- Keeps the heat in at one end wall of a filament drier, which runs at up to 70 °C in a 20 °C room.
- At most 6 W may pass through the covered area at that difference, reckoned with 8 W/m²K at each surface.
- Datum: y from the drier's closed back, z from its underside.
- The wall is 1 mm steel, flat inside. Another lining covers the back up to y 13, and one covers the roof from z 312.
- Below, spool rollers reach up to z 52.5.
- At the door side a flange stands 20 mm in from the wall, at y 249. Door screws come through it close to the wall and end at y 243.
- Screw heads at the back reach y 7.
- The part goes in through the door opening after the drier is hung up, and is moved sideways behind the flange.
- Spools come within 31 mm of the wall.
- 400 a year, one for each end.

Bare steel would pass 4 W/m²K, about 11.5 W over this area at 50 K. A 12 mm foam of 0.04 W/mK adds 0.3 m²K/W to the 0.25 of the two surfaces. The loss becomes 0.058 / 0.55 x 50 = 5.2 W, inside the 6 W allowed. At 12 mm it also passes behind the 20 mm flange and stays well clear of the spools.

The outline is a plain rectangle, 226 x 255 mm. It starts at y 14 and stops at z 311, 1 mm short of the neighbouring linings. It ends at y 240, so the tips of the door screws stay 3 mm away, and begins at z 56, above the rollers.

The foam is self-adhesive, since a soft sheet gives screws nothing to hold. A steel-rule die cuts it cleanly in one stroke. The piece has no handed features, so the same one fits both ends.

The model, in FreeCAD:

```python
"""End lining."""

import FreeCAD as App
import Part
from FreeCAD import Vector

SHEET = 1
DRIER = (490, 250, 325)
ROLLER_Z = 40
LINING = 12


def about(size, middle=0):
    return middle - size / 2, middle + size / 2


def block(x, y, z):
    return Part.makeBox(abs(x[1] - x[0]), abs(y[1] - y[0]), abs(z[1] - z[0]), Vector(min(x), min(y), min(z)))


ROOF_Z = DRIER[2] - SHEET - LINING

result = block(about(LINING), (SHEET + LINING + 1, DRIER[1] - 10), (ROLLER_Z + 16, ROOF_Z - 1))
Part.show(result)
```
